- Joins an orbiting carrier plate to the post of a crank. Three are used in each shaker.
- Datum: post axis, z = 0 at the shoulder on which the lower bearing's inner ring stands, in mm.
- Bearings: two 698 (8 bore, 19 outside, 6 wide), 1 apart, 13 overall. A wave washer presses on the upper inner ring, so the outer rings must be held apart.
- Carrier: a 4 thick plate with its underside at z 8.5 and a 24 hole round the axis. It is screwed on from above with M3 × 10 screws.
- A turning pulley lies 2 below z = 0.
- Load: up to 40 N, turning with the post at 1,600 rpm, and about 20 N of thrust.
- It orbits, so its mass matters. The case may reach 50 °C.
- 6,000 a year.

Because it orbits, I turn it from aluminium. A 40 mm flange, 8.5 mm thick, carries the plate. A 23 mm neck rises through the plate's hole with 0.5 mm a side, so the housing can still shift before it is tightened.

The seats are 18.99 mm and 6 mm deep, one at each end. A 1 mm land with a 17 mm bore stays between them and holds the outer rings apart against the washer's push. A 0.6 mm lead-in at each mouth starts the bearings straight.

Aluminium grows away from a steel ring: 30 K of warming opens a 19 mm seat by about 0.006 mm, most of the 0.01 mm nominal press. The rings therefore also get retaining compound.

Three M3 threads on a 33 mm circle go through the flange. A 10 mm screw through the 4 mm plate engages 6 mm of it.

CAD program (FreeCAD, mm):

```python
"""Bearing housing."""

import FreeCAD as App
import Part
from FreeCAD import Vector
from math import cos, radians, sin

POST_BEARING_D, POST_BEARING_W, POST_BEARING_GAP, HOUSING_BORE = 19, 6, 1, 17  # two 698-2Z on each post
BEARING_FIT, SEAT_LEAD = 0.01, 0.6  # brings the 19 mm seat to the middle of M7: the load turns with the inner rings, so the outer ones must be tight
HOUSING_SEAT = POST_BEARING_D - BEARING_FIT
HOUSING_L = 2 * POST_BEARING_W + POST_BEARING_GAP
HOUSING_D = 40
HOUSING_T = 8.5
HOUSING_NECK = 23
HOUSING_PCD = 33
EDGE_BREAK = 0.4


def polar(r, angle):
    return Vector(r * cos(radians(angle)), r * sin(radians(angle)), 0)


HOUSING_SCREWS = [polar(HOUSING_PCD / 2, a) for a in (90, 210, 330)]

# Half section: radius, height
section = [
    (HOUSING_BORE / 2, POST_BEARING_W),
    (HOUSING_SEAT / 2, POST_BEARING_W),
    (HOUSING_SEAT / 2, SEAT_LEAD),
    (HOUSING_SEAT / 2 + SEAT_LEAD, 0),
    (HOUSING_D / 2 - EDGE_BREAK, 0),
    (HOUSING_D / 2, EDGE_BREAK),
    (HOUSING_D / 2, HOUSING_T - EDGE_BREAK),
    (HOUSING_D / 2 - EDGE_BREAK, HOUSING_T),
    (HOUSING_NECK / 2, HOUSING_T),
    (HOUSING_NECK / 2, HOUSING_L),
    (HOUSING_SEAT / 2 + SEAT_LEAD, HOUSING_L),
    (HOUSING_SEAT / 2, HOUSING_L - SEAT_LEAD),
    (HOUSING_SEAT / 2, HOUSING_L - POST_BEARING_W),
    (HOUSING_BORE / 2, HOUSING_L - POST_BEARING_W),
]
points = [Vector(r, 0, z) for r, z in section]
profile = Part.Face(Part.makePolygon(points + points[:1]))
housing = profile.revolve(Vector(0, 0, 0), Vector(0, 0, 1), 360)

for p in HOUSING_SCREWS:
    housing = housing.cut(Part.makeCylinder(1.5, HOUSING_T + 2, p - Vector(0, 0, 1)))

result = housing
Part.show(result)
```
